Machine builders bolt their own grippers to the end of a 16 kg robot arm, and this is the face they bolt to. It must follow ISO 9409-1-50-4-M6: four M6 threads on 50 mm, a 6 mm H7 pin hole on the same circle, a 63 mm h8 register and a 31.5 mm H7 recess. Behind it turns a reducer's output, 60 mm across, with a pilot of 31.48 mm standing 3 mm proud, eight M4 threads on 46 mm set midway between the M6 threads and the pin's direction, and a hole for a 4 mm clocking pin on 46 mm, opposite the tool's pin. The load is 16 kg at 150 mm ahead, with torque peaks of 56 N m. A 4 mm gauge pin must find the flange's angle from the side. Keep it within 20 mm of length; 500 a year.

Tools will be changed here many times, so I want steel threads: C45, turned, with M6 tapped through the full 15 mm.

One bore of 31.5 mm runs right through. Its front is the standard's recess and its back centres the flange on the reducer's pilot. It is turned in one chucking with the 62.98 mm register, so the tool runs true to the reducer.

The M4 screws must go in from the front, between the tool's own holes. On 46 mm, turned 22.5° from these, their 8 mm counterbores still leave 2.6 mm of metal. The counterbores are 6 mm deep, which puts the heads 2 mm below the face, and 9 mm of steel stays under them. With 3.5 kN each and a friction of 0.1 they hold 8 × 3,500 × 0.1 × 0.023 = 64 N m, so the clocking pin only sets the angle.

Behind the 6 mm register the body is 75 mm across, and the gauge hole goes into that rim.

CAD program (build123d, mm):

```python
"""Tool flange."""

import math
from dataclasses import dataclass, replace
from build123d import *

PITCH = {3: 0.5, 4: 0.7, 5: 0.8, 6: 1, 8: 1.25, 10: 1.5, 12: 1.75}
CLEARANCE = {3: 3.4, 4: 4.5, 5: 5.5, 6: 6.6, 8: 9, 10: 11}
COUNTERBORE = {3: 6.5, 4: 8, 5: 10, 6: 11, 8: 15, 10: 18}
WAYS = {"+X": (1, 0, 0), "-X": (-1, 0, 0), "+Y": (0, 1, 0), "-Y": (0, -1, 0), "+Z": (0, 0, 1), "-Z": (0, 0, -1)}
LEAD_IN = 0.5
DRILL_POINT = 1 / math.tan(math.radians(118 / 2))


def facing(way, x=0, y=0, z=0, turn=0):
    """A face at x, y, z that looks that way. Its own x is the piece's x, or z if it looks along x."""
    plane = Plane((x, y, z), WAYS["+Z" if "X" in way else "+X"], WAYS[way])
    return Plane(plane.location * Rot(0, 0, turn))


def polar(radius, angle, x=0, y=0):
    return x + radius * math.cos(math.radians(angle)), y + radius * math.sin(math.radians(angle))


def ring(pcd, count, start=0):
    return tuple(polar(pcd / 2, start + 360 * k / count) for k in range(count))


def behind(plane):
    """The same face, seen from its other side."""
    return Plane(plane.origin, plane.x_dir, -plane.z_dir)


def radial(plane, radius, angle):
    """A face that looks outward from a round about the plane's normal; its own x is that normal."""
    return Plane(plane.location * Plane(polar(radius, angle), (0, 0, 1), polar(1, angle)).location)


@dataclass(frozen=True)
class Holes:
    """Equal holes that go into a face: "drill", "tap", "ream", "mill", or "bore" for a seat with a lead-in."""
    plane: Plane
    d: float
    depth: float
    kind: str = "drill"
    spots: tuple = ((0, 0),)
    through: bool = False
    sink: tuple = None  # counterbore: diameter, depth
    fine: float = 0  # a thread's pitch, if it isn't the coarse one
    pointed: bool = False  # it ends in the drill's point

    @property
    def pitch(self):
        return (self.fine or PITCH[self.d]) if self.kind == "tap" else 0

    def raised(self, by):
        """The same holes, begun so far over their face."""
        return replace(self, plane=self.plane.offset(by), depth=self.depth + by)


@dataclass(frozen=True)
class Screws:
    """A screwed joint. plane: the tapped face; grip: from there to the heads; sink: depth of the counterbores."""
    plane: Plane
    spots: tuple
    size: int
    length: int
    grip: float
    sink: float = 0
    standard: str = "ISO4762"

    def tapped(self, plane=None, through=0):
        depth = through or math.ceil(self.length - self.grip + 1.5 * PITCH[self.size])
        return Holes(plane or self.plane, self.size, depth, "tap", self.spots, bool(through))

    def clear(self, plane=None, thick=0):
        sink = (COUNTERBORE[self.size], self.sink) if self.sink and not thick else None
        thick = thick or self.grip + self.sink
        return Holes((plane or self.plane).offset(thick), CLEARANCE[self.size], thick, "drill", self.spots, True, sink)

    def places(self, frame):
        return [frame * self.plane.location * Pos(x, y, self.grip) for x, y in self.spots]


@dataclass(frozen=True)
class Dowels:
    """Pins across a joint. plane: the face that they are driven into, by half their length."""
    plane: Plane
    spots: tuple
    d: int
    length: int

    def tight(self, plane=None):
        return Holes(plane or self.plane, self.d, self.length / 2, "ream", self.spots)

    def free(self, plane=None, through=0):
        spots = tuple((x, -y) for x, y in self.spots)
        return Holes(behind(plane or self.plane), self.d + 0.03, through or self.length / 2, "ream", spots, bool(through))

    def places(self, frame):
        return [frame * self.plane.location * Pos(x, y, -self.length / 2) for x, y in self.spots]


@dataclass(frozen=True)
class Turned:
    """A piece about z that begins at start; outside and inside are steps of (diameter, up to z)."""
    start: float
    outside: tuple
    inside: tuple = ()
    edge: float = LEAD_IN
    nose: float = 0  # a longer lead-in on the outside of its end

    @property
    def end(self):
        return self.outside[-1][1]

    def line(self, inner=False):
        """The corners (radius, z) along the outside or the inside, with the edges broken."""
        steps, out = (self.inside or ((0, self.end),), -1) if inner else (self.outside, 1)
        corners, z = [], self.start
        for k, (d, to) in enumerate(steps):
            for at, way, beside in ((z, 1, k - 1), (to, -1, k + 1)):
                rise = out * (d - steps[beside][0]) / 2 if 0 <= beside < len(steps) else 9
                edge = self.edge if d and rise >= 1.4 else 0
                if self.nose and at == self.end and not inner:
                    edge = self.nose
                corners += [(d / 2 - out * edge, at), (d / 2, at + way * edge)][::way] if edge else [(d / 2, at)]
            z = to
        return corners


@dataclass(frozen=True)
class Reducer:
    """A sealed reducer with its own output bearing; its flange seats on z = 0 and its output looks up."""
    name: str
    case: Turned
    output: Turned
    shaft: Turned
    flange: float
    case_screws: Screws
    output_screws: Screws
    dowel: Dowels  # clocks the output
    grams: tuple  # case, output, input, inner ring, outer ring, seal
    bearing: tuple  # bore, diameter, width, z
    seal: tuple  # likewise
    ports: tuple = ()  # angles of the oil plugs
    pad: tuple = ()  # raised on the flange: radii, angles, height


SHOULDER_X, SHOULDER_Z = 285, 635
LINK_LENGTH = 680
ELBOW_RISE = 32  # axis 3 over axis 4
BEND_REDUCER = Reducer("strain wave reducer, short hollow unit 25, 80 to 1, 63 N m, with crossed roller bearing",
                       Turned(-22, ((89.97, 0), (115, 9), (90, 20)), ((35.1, -17), (64, 2), (82, 15), (76.1, 20))),
                       Turned(-16.5, ((63, 2.1), (81.9, 14.9), (76, 21)), ((61, 2.1), (35.1, 18), (40, 21)), 0.3),
                       Turned(-24, ((35, -16.9), (60, 2), (35, 17)), ((25.02, 17),)), 9,
                       Screws(Plane.XY, ring(102, 12, 15), 4, 16, 9), Screws(Plane.XY.offset(21), ring(57, 12, 15), 4, 12, 5), Dowels(facing("-Z", z=21), ring(57, 1), 4, 8),
                       (1200, 300, 200, 50, 125, 8), (66, 82, 12, 2.5), (76, 84, 4, 16))
FLANGE_REDUCER = Reducer("strain wave reducer, unit 20 with input shaft, 50 to 1, 25 N m, with crossed roller bearing",
                         Turned(-18, ((69.97, 0), (92, 9), (75, 20)), ((14.1, -14), (52, 2), (68, 15), (60.1, 20))),
                         Turned(-13.5, ((51, 2.1), (67.9, 14.9), (60, 21), (31.48, 24)), ((49, 2.1), (14.1, 8), (0, 24)), 0.3),
                         Turned(-32, ((8, -20), (14, -12), (48, -4), (14, 7.5)), (), 0.3), 9,
                         Screws(Plane.XY, ring(83.5, 12, 15), 4, 16, 9), Screws(Plane.XY.offset(21), ring(46, 8, 22.5), 4, 16, 9, 6), Dowels(facing("-Z", z=21), ring(46, 1, 180), 4, 8),
                         (620, 170, 80, 40, 90, 6), (54, 68, 12, 2.5), (60, 68, 4, 16))
HOUSING = ((126, -102), (129, -85), (135, 0), (129, 95), (126, 115))  # radius, y
HOUSING_TOP = facing("-Y", SHOULDER_X, -85, SHOULDER_Z)
LUG_ANGLE = -2
LUG_TAIL = (200, 16)
FORE_FRONT = 394
SEAT_3 = facing("-Y", 0, -107, ELBOW_RISE)
ELBOW_BARREL_R = 96
SEAT_4 = facing("+X", 446)
COLLAR = Turned(FORE_FRONT - 4, ((109.9, FORE_FRONT), (153, 458)), ((100, 420), (90, SEAT_4.origin.X), (118, 458)), 1)
BEARINGS = {696: (6, 15, 5), 698: (8, 19, 6), 6000: (10, 26, 8), 6002: (15, 32, 9), 6004: (20, 42, 12), 6006: (30, 55, 13), 6200: (10, 30, 9), 6800: (10, 19, 5), 6803: (17, 26, 5), 6805: (25, 37, 7)}
WRIST_REAR = -180
ROLL_RELIEF = (80, -202)
ROLL_FLANGE = Turned(-205.5, ((39.97, -203), ROLL_RELIEF, (127, WRIST_REAR), (79.97, WRIST_REAR + 4)), ((22, -203), (25.99, -198), (34, WRIST_REAR + 4)))
BELL = ((34, -58), (34, -50), (28, -36), (38, -10), (54, 20), (60, 40), (60, 47))  # radius, y
SEAT_5 = facing("+Y", 0, BELL[-1][1])
CHEEK_R = 58
NOSE_R = 46
CASE_Y = 68
SEAT_6 = facing("+X", 122)
BEND_SCREWS = replace(BEND_REDUCER.output_screws, plane=facing("+Y", 0, CASE_Y), length=10, grip=4, sink=4)
TOOL_FLANGE = Turned(-15, ((75, -6), (62.98, 0)), ((31.5, 0),))
TOOL_SCREWS = Screws(Plane.XY, ring(50, 4, 45), 6, 16, 7)
TOOL_DOWEL = ring(50, 1)
DOWEL_SUNK = 6
FLANGE_SCREWS = replace(FLANGE_REDUCER.output_screws, plane=Plane.XY.offset(TOOL_FLANGE.start))
FLANGE_DOWEL = replace(FLANGE_REDUCER.dowel, plane=behind(FLANGE_SCREWS.plane))
GAUGE = {"column": Holes(radial(HOUSING_TOP, HOUSING[1][0] + 0.3, 97), 6, 10, "ream"),
         "lug": Holes(radial(facing("-Y", y=HOUSING_TOP.origin.Y), LUG_TAIL[0] + 1, LUG_ANGLE), 6, 63, "ream", through=True),
         **{name: Holes(plane, 4, 8, "ream", ((0, 0), *((x, 0) for x in second)), pointed=True) for name, (plane, *second) in {
             "elbow hub": [radial(facing("-Y", LINK_LENGTH, -152), 80, 0)], "forearm": [radial(SEAT_3.offset(-8), ELBOW_BARREL_R + 1.7, 102), -54],
             "collar": [radial(Plane.XY.offset(COLLAR.end - 8), COLLAR.outside[1][0] / 2, 0), -48], "roll flange": [radial(Plane.XY.offset(WRIST_REAR - 12), ROLL_FLANGE.outside[2][0] / 2, 0)],
             "wrist body": [radial(SEAT_5.offset(-4.5), BELL[-1][0], 240)], "belt case": [radial(BEND_SCREWS.plane.offset(4), CHEEK_R, 240), 15],
             "nose": [radial(SEAT_6.offset(-6), NOSE_R, 0)], "cheek": [facing("+Z", 0, -77, CHEEK_R)], "tool flange": [radial(Plane.XY.offset(-10), TOOL_FLANGE.outside[0][0] / 2, 0)]}.items()}}


def outline(corners, radius=0):
    """A face through corners (x, y); a third number, or else radius, rounds a corner."""
    with BuildSketch() as sketch:
        with BuildLine():
            Polyline(*[c[:2] for c in corners], close=True)
        make_face()
        for x, y, *own in corners:
            if r := (own or [radius])[0]:
                fillet(sketch.vertices().sort_by_distance((x, y, 0))[0], r)
    face = sketch.face()
    return face if face.normal_at().Z > 0 else -face


def spun(corners, plane=Plane.XY, mode=Mode.ADD):
    """Revolves corners (radius, height) about the plane's normal."""
    return revolve(plane.location * (Plane.XZ * outline(corners)), Axis(plane.origin, plane.z_dir), mode=mode)


def turn(piece):
    spun(piece.line() + piece.line(inner=True)[::-1])


def drill(*patterns):
    for holes in patterns:
        r, depth = holes.d / 2, holes.depth
        corners = [(r, 0), (r, -depth)]
        if holes.kind == "bore":
            corners[:1] = (r + LEAD_IN, 0), (r, -LEAD_IN)
        if holes.sink:
            corners[:1] = (holes.sink[0] / 2, 0), (holes.sink[0] / 2, -holes.sink[1]), (r, -holes.sink[1])
        if holes.kind == "tap" and not holes.through:
            core = r - holes.pitch / 2
            corners += (core, -depth), (core, -depth - 2 * holes.pitch)
        if holes.kind == "ream" and not holes.through:
            corners += (r - 0.1, -depth), (r - 0.1, -depth - 0.5)
        floor_r, floor = corners[-1]
        tool = Solid.revolve(Plane.XZ * outline(((0, 0), *corners, (0, floor - DRILL_POINT * floor_r * holes.pointed))), 360, Axis.Z)
        with Locations(holes.plane), Locations(*holes.spots):
            add(tool, mode=Mode.SUBTRACT)


TOOL_FLANGE_HOLES = FLANGE_SCREWS.clear(), TOOL_SCREWS.tapped(through=-TOOL_FLANGE.start), Holes(Plane.XY, 6, DOWEL_SUNK, "ream", TOOL_DOWEL)
TOOL_FLANGE_JIG_HOLES = FLANGE_DOWEL.tight(), GAUGE["tool flange"]


def make_sleeve(bore, d, width, edge=0):
    with BuildPart() as sleeve:
        turn(Turned(0, ((d, width),), ((bore, width),), edge))
    return sleeve.part


def make_bearing(bore, d, width):
    """Inner and outer ring."""
    race = bore + 0.32 * (d - bore)
    return make_sleeve(bore, race, width), make_sleeve(race + 0.06, d, width, 0.3)


def at(z):
    return Pos(0, 0, z)


inner, outer = ({number: make_bearing(*sizes)[k] for number, sizes in BEARINGS.items()} for k in (0, 1))

with BuildPart() as flange:
    turn(TOOL_FLANGE)
    drill(*TOOL_FLANGE_HOLES, *TOOL_FLANGE_JIG_HOLES)

result = flange.part
```
